A circuit-breaker housing of sheet steel is bolted down onto the rim of its truck, and between them there is a gap of 2.5 mm that must be bridged wherever the two bear on each other. Four places carry an M10 bolt tightened to about 25 kN; two more at the rear carry weight only. The truck's rim is flat over a width of 40 mm, with the bolts 16 mm from its inner edge. Six are needed for each breaker, 9,000 a year, for indoor use.

A ring as thick as the gap does the job, so I cut it by laser from 2.5 mm S235 and weld it under the housing. It then cannot be lost or forgotten when the truck comes off.

The hole is 11 mm, clearance for M10. With 20 mm outside, the ring has 219 mm² of face, and 25 kN presses on it with 114 MPa, about half of the steel's yield. It also stays 6 mm inside the rim's inner edge. The two rear places get the same ring, although no bolt passes there, so there is only one piece to cut.

CAD program (CadQuery, mm):

```python
"""Housing foot."""

import cadquery as cq

CLEAR = {3: 3.4, 4: 4.5, 5: 5.5, 6: 6.6, 8: 9, 10: 11, 12: 13, 16: 17}
BASE_Z = 47
PAN_TOP_Z = 44.5
HOUSING_FOOT_D = 20

inside = CLEAR[10]
outside = HOUSING_FOOT_D
length = BASE_Z - PAN_TOP_Z

result = (
    cq.Workplane("XY")
    .circle(outside / 2)
    .circle(inside / 2)
    .extrude(length)
)
```
